A truck's steering must end at hard stops, and a safety sensor must read its angle. One fixed part holds the stop screw and the sensor.

Datum: the steering axis, and the plane of two post tops. Places are given as radius and angle.

- Posts: at 168 mm, 120° and 140°. Each has a spigot 13.94 mm wide and 3 mm high, and takes an M8 screw.
- Stop screw: M10, hanging down at 115 mm, 130°, on a 5 mm spacer. Turning screw heads strike it from either side; their tops pass 7 mm below the plane.
- Sensor: lies on top, with M4 screws at 115 and 128 mm, 146°.
- The motor turns inside. Its screw heads sweep a 100 mm radius at this height.
- Steering torque peaks at 400 N m.
- 150 a year.

At 115 mm, 400 N m strikes the stop screw with 3.5 kN. Everything else follows from passing that to the two posts.

The arm is a flat plate, laser-cut from 10 mm S355 and zinc-plated. The thickness gives the M10 screw a full diameter of thread. In its own plane the plate hardly notices the load, with some 85 mm of width between screw and posts.

The M8 screws shouldn't take the blow in their clearance holes. So the underside has counterbores of 14.2 mm, 3.5 mm deep, that sit over the posts' spigots and carry the side force.

The outline narrows from the posts towards the axis, but bulges to one side to hold the sensor's two tapped holes. Its inner edge stays at least 104 mm from the axis, 4 mm clear of the motor's screw heads. The corners are rounded by 6 mm.

CAD program (CadQuery, mm):

```python
"""Stop arm."""

import math
import cadquery as cq

CLEAR = {3: 3.4, 4: 4.5, 5: 5.5, 6: 6.6, 8: 9.0, 10: 11.0, 12: 13.5, 16: 17.5}  # ISO 273 medium
POST_SEAT_D, POST_SPIGOT = 14, 3
STOP_ANGLE = 130
STOP_POST_R = 168
STOP_POST_SPREAD = 10
STOP_T = 10
DOG_R = 115
READER_ANGLE = 146
READER_SCREW_RS = (115, 128)


def polar(radius, angle):
    return radius * math.cos(math.radians(angle)), radius * math.sin(math.radians(angle))


SIDES = (-1, 1)

STOP_POSTS = [polar(STOP_POST_R, STOP_ANGLE + s * STOP_POST_SPREAD) for s in SIDES]
STOP_SCREW_AT, READER_SCREWS = polar(DOG_R, STOP_ANGLE), [polar(r, READER_ANGLE) for r in READER_SCREW_RS]

corners = [polar(r, STOP_ANGLE + a) for r, a in ((107, -8), (158, -16), (184, -14.5), (184, 14.5), (138, 22), (109, 22))]
arm = (
    cq.Workplane("XY")
    .polyline(corners)
    .close()
    .extrude(STOP_T)
    .edges("|Z")
    .fillet(6)
    .faces(">Z")
    .workplane(origin=(0, 0, 0))
    .pushPoints(STOP_POSTS)
    .hole(CLEAR[8])
    .pushPoints([STOP_SCREW_AT])
    .hole(10)
    .pushPoints(READER_SCREWS)
    .hole(4)
)
seats = cq.Workplane("XY").pushPoints(STOP_POSTS).circle((POST_SEAT_D + 0.2) / 2).extrude(POST_SPIGOT + 0.5)

result = arm.cut(seats)
```
